Under the turning column of a palletizing robot, the reducer and its end stop need a cover against cardboard dust and fingers. It turns with the column. It hangs on a steel disc 25 mm thick, whose rim has a radius of 336 mm and six lands, 10 mm wide, that stand out to a radius of 338, each with an M6 thread 10 mm below the disc's top. The lands stand at 36, 108 and 174 degrees to either side of the rear. Everything inside stays within a radius of 316. The fixed base below has a cone whose top is 210 mm under the disc's top, and whose radius is 332 at 225 mm under it. On one side a fixed connector box stands out from the cone, and its roof lies 228 mm under the disc's top. When the robot's carriage is at the bottom, the loop of its cable chain hangs over the disc's rim, 15 mm above the disc's top. Fitters must reach the reducer's grease outlet inside without lifting the column. Sixty are needed a year.

This cover carries only itself, so 2 mm DC01 sheet will do, laser-cut flat and rolled to 680 mm outside. Its inner face then lies on the six lands.

It is 225 high. The lower rim hangs 15 mm below the cone's top with about 6 mm of air round it, and passes 3 mm over the connector box's roof, so falling dust cannot drop in there and nothing rubs.

At the top, the bare sheet would leave a slit of 2 mm round the disc between the lands, and falling dust would drop in. So a soft self-adhesive foam strip, 3 mm thick and 10 wide, is stuck inside the upper rim from land to land after painting, about 2.1 m in all. The disc squeezes it to 2 mm, and the slit is closed.

The seam stays open by 5 mm, too narrow for a finger, though a little dust gets in. The ring can spring a little over the lands, and no weld has to be dressed. The screws at 174 degrees sit about 33 mm from the seam on either side and hold its ends down. With the six screws out, the skirt slides up past the disc and uncovers the grease outlet. Left like that, nothing would hold its 7.5 kg up, and it could drop on the fitter's hands. So its own screws carry it: one fitter lifts it by 220 mm, and another puts all six back a few turns into their threads, 2 mm under its lower rim, before anyone reaches in. Set down on them, it still laps the disc by 7 mm and can't slip off sideways. The carriage must first stand at half height or above, or its cable chain is in the skirt's way. A label beside the seam tells the fitters both. Both rims have their edges broken by 0.4 inside and out, and the seam on the outside, because hands take hold there.

CAD program (FreeCAD, mm):

```python
"""Drum skirt. Its lower rim lies on z = 0 and the disc's top at z = 225; the rear is toward +x."""

import math
import FreeCAD as App
import Part
from FreeCAD import Vector

REAR = Vector(1, 0, 0)
CLEAR = {3: 3.4, 4: 4.5, 5: 5.5, 6: 6.6, 8: 9, 10: 11, 12: 13.5, 16: 17.5}
EDGE_BREAK = 0.4  # on the cut edges that a hand meets, of pieces that aren't tumbled
SKIM = 0.5  # what comes off a seat after welding
FLOOR_T = 30
RING_H = 155
PEDESTAL_T = 36
PEDESTAL_Z = FLOOR_T + RING_H
TURN_Z = PEDESTAL_Z + PEDESTAL_T
TURN_CASE_H = 115
TABLE_T = 30 - SKIM
TABLE_SPOT = 1
TABLE_Z = TURN_Z + TURN_CASE_H - TABLE_SPOT
DISC_D = 672
DISC_T = 25
LAND_H = 2
DISC_SEAT = 4.5
DISC_Z = TABLE_Z + TABLE_T
DECK = DISC_Z - DISC_SEAT + DISC_T
SKIRT_Z, SKIRT_T, SKIRT_GAP, SKIRT_LAP = 160, 2, 5, 10
SKIRT_SCREWS = (-174, -108, -36, 36, 108, 174)  # angles round the disc; unscrewed, the skirt slides up for service, and then stands on these screws

LAND_R = DISC_D / 2 + LAND_H


def on_drum(shape):
    return [shape.rotated(Vector(0, 0, 0), Vector(0, 0, 1), angle) for angle in SKIRT_SCREWS]


SKIRT_R, SKIRT_H = LAND_R + SKIRT_T, DECK - SKIRT_Z

# a foam strip, 3 x 10, is stuck inside the upper rim from land to land
inner_r = SKIRT_R - SKIRT_T
y = SKIRT_GAP / 2  # the open seam at the front
x_out = -math.sqrt(SKIRT_R**2 - y**2)
x_in = -math.sqrt(inner_r**2 - y**2)
profile = Part.Wire([
    Part.Arc(Vector(x_out, -y, 0), Vector(SKIRT_R, 0, 0), Vector(x_out, y, 0)).toShape(),
    Part.LineSegment(Vector(x_out, y, 0), Vector(x_in, y, 0)).toShape(),
    Part.Arc(Vector(x_in, y, 0), Vector(inner_r, 0, 0), Vector(x_in, -y, 0)).toShape(),
    Part.LineSegment(Vector(x_in, -y, 0), Vector(x_out, -y, 0)).toShape(),
])
skirt = Part.Face(profile).extrude(Vector(0, 0, SKIRT_H))

# both rims, and the outer edges of the seam
rims = [e for e in skirt.Edges if isinstance(e.Curve, Part.Circle)]
seam = [
    e for e in skirt.Edges
    if e.BoundBox.ZLength > SKIRT_H / 2 and e.CenterOfMass.x < (x_out + x_in) / 2
]
skirt = skirt.makeChamfer(EDGE_BREAK, rims + seam)

hole = Part.makeCylinder(
    CLEAR[6] / 2, 4 * SKIRT_T, Vector(SKIRT_R - 2 * SKIRT_T, 0, SKIRT_H - SKIRT_LAP), REAR
)
skirt = skirt.cut(on_drum(hole))

result = skirt
Part.show(result)
```
